- Stiffens and closes the edge of a carrying case's lower half.
- Datum: the parting plane, where it meets the lid's edge.
- It grips a tub with a 2 mm plastic wall whose top edge lies 4 mm below the datum. The wall leans inward 3°. Extended to the datum, its outside measures 455.6 x 279.6 mm.
- The lid's edge has a rebate on its inner side, 2.7 mm high, starting 2.9 mm in from the outer face. The halves must locate in it.
- Latch plates on the tub start 13.5 mm below the datum.
- 3 mm rivets, 8.5 mm below the datum: hinges on the back at ±133 and ±167 mm from centre; a lid strap on the right side, 49 mm behind centre, pulling 90 N.
- Shut case at most 520 x 350 mm.
- 3,000 a year, in school use.

One constant section can grip the tub, locate the lid and carry the rivets, so I extrude it in aluminium. 6061 in the T4 temper is still soft enough to bend round the corners.

The section is 4.6 mm wide and 13 mm deep, ending 0.5 mm above the latch plates. The outer leg tapers from 1.2 to 0.7 mm; the inner leg is 1 mm thick and leans 3° with the wall. The slot between them widens from 2.4 to 2.9 mm at its mouth, which takes the 2 mm wall and glue.

On the inner side a 1.3 mm lip rises 2.5 mm into the lid's rebate. It is chamfered to find its way in, and has 0.4 mm of side play at the parting plane.

The profile is bent into a 458 x 282 mm loop with 24 mm outside corners, as tight as it will go. The ends meet at the middle of the back with a 0.2 mm gap, clear of both hinges. Five 3.1 mm rivet holes put the hinge and strap loads into metal.

CAD program (CadQuery, mm):

```python
"""Base frame."""

from math import cos, radians, sin, tan
import cadquery as cq

CASE = (458, 282)
DRAFT = 3
CORNER = 24  # as tight as the frame's profile bends
SHELL = 2
FRAME, FRAME_DEPTH, FRAME_LEG, FRAME_WEB, LIP = 4.6, 13, 1.2, 3.7, 2.5
HINGE_X = 150
HINGE_HOLES = (-17, 17)
FRAME_RIVET = 8.5
STRAP_Y = 49
RIVET_HOLE = 3.1
FRAME_R = CORNER - FRAME / 2
FRAME_X, FRAME_Y = (size - 2 * CORNER for size in CASE)
FRAME_START = (-0.1, (CASE[1] - FRAME) / 2)


def frame_section():
    """(inward from the middle, up): a channel over the shell's edge; the base's lip nests in the lid's rebate."""
    gap, step = FRAME_LEG + SHELL + 0.4, FRAME - 1.3
    face = [(FRAME, LIP), (step + 0.6, LIP), (step, LIP - 1), (step, 0)]
    corners = [(0.4, 0), (0, -0.4), (0, -FRAME_DEPTH), (FRAME_LEG, -FRAME_DEPTH), (FRAME_LEG, -FRAME_WEB), (gap, -FRAME_WEB), (gap, -FRAME_DEPTH), (FRAME, -FRAME_DEPTH), *face]
    return [(u - FRAME / 2 + tan(radians(DRAFT)) * (FRAME_WEB if u == FRAME_LEG else -v), v) for u, v in corners]


def rivet_holes(wall, places):
    """Through both legs of the frame, square to its drafted outside."""
    return cq.Workplane(wall).workplane(offset=2).pushPoints(places).circle(RIVET_HOLE / 2).extrude(-10)


# The outside of the frame at the rim's height: y up the wall, z out of it
slope = radians(DRAFT)
back = cq.Plane(origin=(0, CASE[1] / 2, 0), xDir=(-1, 0, 0), normal=(0, cos(slope), -sin(slope)))
side = cq.Plane(origin=(CASE[0] / 2, 0, 0), xDir=(0, 1, 0), normal=(cos(slope), 0, -sin(slope)))

centre_line = (
    cq.Workplane("XY")
    .moveTo(*FRAME_START)
    .hLine(-(FRAME_X / 2 - 0.1))
    .tangentArcPoint((-FRAME_R, -FRAME_R))
    .vLine(-FRAME_Y)
    .tangentArcPoint((FRAME_R, -FRAME_R))
    .hLine(FRAME_X)
    .tangentArcPoint((FRAME_R, FRAME_R))
    .vLine(FRAME_Y)
    .tangentArcPoint((-FRAME_R, FRAME_R))
    .hLine(-(FRAME_X / 2 - 0.1))
)

frame = (
    cq.Workplane(cq.Plane(origin=(*FRAME_START, 0), xDir=(0, -1, 0), normal=(-1, 0, 0)))
    .polyline(frame_section())
    .close()
    .sweep(centre_line, transition="transformed")
)

# The hinges' rivets, then the strap's
hinge_rivets = [(end * HINGE_X + x, -FRAME_RIVET) for end in (-1, 1) for x in HINGE_HOLES]
frame = frame.cut(rivet_holes(back, hinge_rivets)).cut(rivet_holes(side, [(STRAP_Y, -FRAME_RIVET)]))

result = frame
```
